A hydraulic knee damper needs 1,000 rods a year to join its piston to the eye at the knee, with 61.6 mm between the two seating faces, a push of 11.3 kN and a pull of 9.4 kN. The lower seating face is zero: the piston, of phosphor bronze, has a 10.02 mm counterbore from there up to its top face at 3 mm, and an M8 × 1 thread 9.5 mm deep below; the eye, of aluminium 7075-T6, has an M8 × 1 thread 9 mm deep, which opens into its pivot bore. Between them the rod slides through a seal, guide and wiper for 10 mm, wet and gritty outside, and oil from just above the piston must reach a relief valve beneath the lower thread.

Grit at the wiper and a pull of 9.4 kN set the material: stainless 420, tempered right through to 34 HRC, ground to 9.97 mm and hard-chromed by 0.01 mm a side. The lower end of the ground part also fits the piston's counterbore and centres it.

Each end has an M7 × 0.75 stud 8 mm long, which stays 1 mm short of the eye's pivot bore. Between thread and shoulder is a neck of 5.9 mm with 0.5 mm radii, so no thread runs out at the shoulder; the first turn in mesh still takes a peak of its own. The lower neck is the weakest section, since the oil way runs through it: 9,400 / 25.6 = 367 MPa, of the 800 or so at which the rod yields.

The push sets the size of the studs, since it bears on what they leave of the shoulders. With M8 × 1 studs the eye's seat would be a ring from the 8 mm thread to the rod's 9.37 mm end: 11,300 / 18.7 = 604 MPa, where the eye yields at about 500, so the seat would crush and the joint work loose. The piston's seat, from 8 to 9.97 mm, would have nothing to spare either: 11,300 / 27.8 = 406 MPa, where even hard-drawn phosphor bronze yields at about 400. With M7 studs the eye's seat takes 11,300 / 30.5 = 371 MPa and the piston's 11,300 / 39.6 = 285 MPa. So the designers of piston and eye are asked to tap them M7 × 0.75 instead of M8 × 1, to the same depths, and the piston's designer to make it of hard-drawn bar. No rod is made until they agree, since an M7 stud finds no hold in an M8 thread.

That oil way is a 1.5 mm hole up the lower stud, which meets a cross hole 4 mm above the seating face, just clear of the piston's top.

A slim cone at the upper end, 0.8 mm long, leads the rod into seal and wiper without cutting them.

CAD program (build123d, mm):

```python
"""Piston rod. Tempered right through to 34 HRC. The relief valve in the piston holds its pull to 9.4 kN, 367 MPa in the lower neck; the rod side's oil reaches that valve through the lower stud.

z = 0 is the damper's lower pivot; the lower seating face lies at z = 114.5"""

import math
from build123d import *

ARM = 26  # knee axis to upper damper pivot
ARM_RISE = 24  # the arm rises to the rear, so that the damper still brakes in sitting down; for that stroke the rod eye stands a little high
PIN_Y, PIN_Z = -ARM * math.cos(math.radians(ARM_RISE)), ARM * math.sin(math.radians(ARM_RISE))
PIVOT_DROP = 178  # knee axis to lower damper pivot
DAMPER_L = math.hypot(PIN_Y, PIVOT_DROP + PIN_Z)
ROD_D, ROD_CHROME, ROD_THREAD, ROD_NECK, ROD_NECK_R, ROD_WAY_D = 10, 0.01, 7, 5.9, 0.5, 1.5  # its studs are M7 x 0.75, which leaves the shoulders wide enough for the push
PISTON_Z = 106.5
PISTON_L = 11
PISTON_PILOT = 3
EYE_DROP = 14
PITCH = {1.6: 0.35, 2: 0.4, 2.5: 0.45, 3: 0.5, 4: 0.7, 5: 0.8, 6: 1, 8: 1.25}
CUT = Mode.SUBTRACT


def outline(points, plane=Plane.XY):
    """A face through the corners (u, v); a third number rounds that corner."""
    at, corners = [Vector(*p[:2]) for p in points], []
    for k, p in enumerate(points):
        if len(p) < 3 or not p[2]:
            corners.append([at[k]])
            continue
        a, b = (at[k - 1] - at[k]).normalized(), (at[(k + 1) % len(at)] - at[k]).normalized()
        half = math.acos(a.dot(b)) / 2
        leg = p[2] / math.tan(half)
        corners.append([at[k] + a * leg, at[k] + (a + b).normalized() * (p[2] / math.sin(half) - p[2]), at[k] + b * leg])
    edges = []
    for this, following in zip(corners, corners[1:] + corners[:1]):
        if len(this) == 3:
            edges.append(Edge.make_three_point_arc(*this))
        if (this[-1] - following[0]).length > 1e-6:
            edges.append(Edge.make_line(this[-1], following[0]))
    face = Face(Wire(edges))
    return plane.from_local_coords(face if face.normal_at().Z > 0 else -face)


def half_section(*points):
    """A turned outline (radius, z), to be revolved about Z."""
    return outline(points, Plane.XZ)


def peg(d, length, at, along=(0, 0, 1)):
    return Solid.make_cylinder(d / 2, length, Plane(at, z_dir=along))


def drilled(d, depth, at, along, tap=False):
    """A blind hole with its drill point; a tapped one is drilled three pitches deeper at the core size."""
    r, end = ((d - PITCH[d]) / 2, depth + 3 * PITCH[d]) if tap else (d / 2, depth)
    thread = [(d / 2, 0), (d / 2, depth), (r, depth)] if tap else [(r, 0)]
    return Solid.revolve(half_section((0, 0), *thread, (r, end), (0, end + 0.6 * r)), 360, Axis.Z).moved(Plane(at, z_dir=along).location)


ROD_LOW, ROD_TOP, ROD_STUD, ROD_RELIEF, ROD_LEAD = PISTON_Z + PISTON_L - PISTON_PILOT, DAMPER_L - EYE_DROP, 8, 1.6, 0.8
ROD_GROUND, ROD_PORT_Z = ROD_D - 0.01 - 2 * ROD_CHROME, PISTON_Z + PISTON_L + 1


def piston_rod_blank():
    r, t, neck = ROD_GROUND / 2, ROD_THREAD / 2, ROD_NECK / 2
    stud = lambda z, s: [(neck, z, ROD_NECK_R), (neck, z + s * ROD_RELIEF, ROD_NECK_R), (t, z + s * ROD_RELIEF), (t, z + s * (ROD_STUD - 0.7)), (t - 0.7, z + s * ROD_STUD), (0, z + s * ROD_STUD)]
    with BuildPart() as blank:
        revolve(half_section(*reversed(stud(ROD_LOW, -1)), (r, ROD_LOW), (r, ROD_TOP - ROD_LEAD), (r - 0.3, ROD_TOP), *stud(ROD_TOP, 1)), Axis.Z)  # the cone leads it into seal and wiper
    return blank.part


with BuildPart() as rod:
    add(piston_rod_blank())
    add(drilled(ROD_WAY_D, ROD_PORT_Z - ROD_LOW + ROD_STUD, (0, 0, ROD_LOW - ROD_STUD), (0, 0, 1)), mode=CUT)
    add(peg(ROD_WAY_D, ROD_D, (-ROD_D / 2, 0, ROD_PORT_Z), (1, 0, 0)), mode=CUT)

result = rod.part
```
